- 600 a year, for a compressor with a built-on dryer. The part takes dried air from the dryer's rear to the inlet of a fine filter.
- Datum: the floor under the machine's middle; x right, y back, z up, in mm.
- Dryer outlet: tube stop at (−635.5, 142, 1329), tube pointing back. Filter inlet: tube stop at (−443, 290, 1167), tube pointing up. Both are cutting-ring fittings for 20 mm tube, with nuts 25 long that must slide back along it.
- The filter's body is Ø88, stands at x = −516, y = 290, and reaches up to z = 1166.
- The filter has no bracket. With its fittings it weighs 2 kg and hangs between this pipe and the next one; assume all 20 N here.
- Nothing may stand out behind y = 350.
- Air: 1.1 m³/min free, at 16 bar; 24 bar on test.

The tube leaves the dryer backward and must arrive at the filter from above, 192.5 mm further right. Three legs at right angles do that with two bends: back, across and down. The level leg passes well over the filter, and the pipe's rear side is at y = 300, inside the limit.

It is one S235 tube of 20 × 2 mm, bent and zinc plated. The pipe also holds the filter. At the dryer's fitting the filter's weight acts 190 mm away: 20 N × 190 mm / 464 mm³ = 8 MPa.

The bends have a 40 mm radius. That leaves at least 108 mm of straight tube at each end, so the nuts can slide back when the pipe is undone.

In the 16 mm bore the air, compressed 17 times, flows at 5.4 m/s.

The model, in OpenSCAD:

```openscad
// Dry air pipe. The origin is the tube's end in the dryer outlet,
// (-635.5, 142, 1329) from the machine's datum; x right, y back, z up.

$fn = 96;

X = [1, 0, 0];
Y = [0, 1, 0];
Z = [0, 0, 1];
DECK_Z = 650;
DRYER_X = -655.5;
DRYER_Y = -115;
DRYER_L = 460;
DRYER_OUT = [20, 679];  // air port in the rear wall
STUB_L = 7;
TUBE_D = 20;  // ISO 8434-1 size 20S, nuts M30 x 2
TUBE_BORE = 16;
TUBE_BEND = 40;
ELBOW_SEAT = 34;
UNION_SEAT = 20;
FINE_ELBOW = [-443, 290, 1133];

UNION_END = [
    DRYER_X + DRYER_OUT[0],
    DRYER_Y + DRYER_L / 2 + STUB_L + UNION_SEAT,
    DECK_Z + DRYER_OUT[1]
];  // dryer outlet
ELBOW_END = FINE_ELBOW + ELBOW_SEAT * Z;  // fine filter inlet
DRY_PIPE = [
    UNION_END,
    [UNION_END[0], FINE_ELBOW[1], UNION_END[2]],
    [FINE_ELBOW[0], FINE_ELBOW[1], UNION_END[2]],
    ELBOW_END
];
path = [for (p = DRY_PIPE) p - DRY_PIPE[0]];

bend_step = 3.75;  // degrees between the sections of a bend
eps = 0.01;

// A circle of points about c, in the plane of the unit vectors u and v.
function ring(c, u, v, r, turn = 0) = [
    for (i = [0 : $fn - 1])
        let (t = 360 * i / $fn + turn)
            c + r * (u * cos(t) + v * sin(t))
];

// The sections of a square bend that leaves direction d1 for d2.
function bend(corner, d1, d2, r, turn = 0) = [
    for (a = [0 : bend_step : 90])
        let (u = d2 * cos(a) - d1 * sin(a))
            ring(corner - TUBE_BEND * (d1 - d2 + u), u, cross(d1, d2), r, turn)
];

// A solid rod along the path, longer by over at both ends.
module rod(d, over = 0) {
    r = d / 2;
    rings = concat(
        [ring(path[0] - over * Y, X, -Z, r)],
        bend(path[1], Y, X, r),
        bend(path[2], X, -Z, r, -90),
        [ring(path[3] - over * Z, -X, Y, r, -90)]
    );
    n = $fn;
    last = len(rings) - 1;
    polyhedron(
        points = [for (section = rings) for (p = section) p],
        faces = concat(
            [[for (i = [0 : n - 1]) i]],
            [for (j = [0 : last - 1]) for (i = [0 : n - 1])
                [j * n + i, (j + 1) * n + i, (j + 1) * n + (i + 1) % n]],
            [for (j = [0 : last - 1]) for (i = [0 : n - 1])
                [j * n + i, (j + 1) * n + (i + 1) % n, j * n + (i + 1) % n]],
            [[for (i = [n - 1 : -1 : 0]) last * n + i]]
        ),
        convexity = 6
    );
}

difference() {
    rod(TUBE_D);
    rod(TUBE_BORE, eps);
}
```
